The servo's name and ratings go on a label on top of its glass-filled nylon case. The place for it is a flat, shallow seat 16.6 x 11.4 mm and 0.15 mm deep, with nearly square corners. A round dimple in the case, 4.2 mm across and 0.1 mm deep, cuts 0.6 mm into the middle of the seat's long side toward the output shaft. Fingers, horns and linkages pass over it, so it may not stand above the surface around it, and its edges shouldn't invite picking. It is placed by hand at the end of assembly, without a jig, on 100,000 servos a year.

Polyester film 0.1 mm thick lies 0.05 mm below the rim of the 0.15 mm seat, so things that pass over it miss its edge, once the dimple is clear of the seat. It comes as self-adhesive roll and is cut with a steel-rule die, which suits a plain outline at this volume.

The label is 15.8 x 10.8 mm. That leaves 0.4 mm at each end and 0.3 mm at each side, enough for a hand to place it without a jig and without an edge climbing the rim. The corners have a 1.3 mm radius, since a sharp corner of film is the first place to lift.

At the dimple the rim is only 0.05 mm high for 2.9 mm, so the label stands 0.05 mm above the dimple's floor and a fingernail can get at its edge. The top cover's designer is therefore asked to move the dimple 1.1 mm toward the output shaft, which leaves 0.5 mm of full-height rim between it and the seat, and 0.65 mm between it and the raised ring round the shaft. The label keeps its size and place.

CAD program (CadQuery, mm):

```python
"""Label."""

import cadquery as cq

LABEL_W = 15.8
LABEL_L = 10.8
LABEL_R = 1.3
LABEL_T = 0.1

label = (
    cq.Workplane("XY")
    .rect(LABEL_W, LABEL_L)
    .extrude(LABEL_T)
    .edges("|Z")
    .fillet(LABEL_R)
)

result = label
```
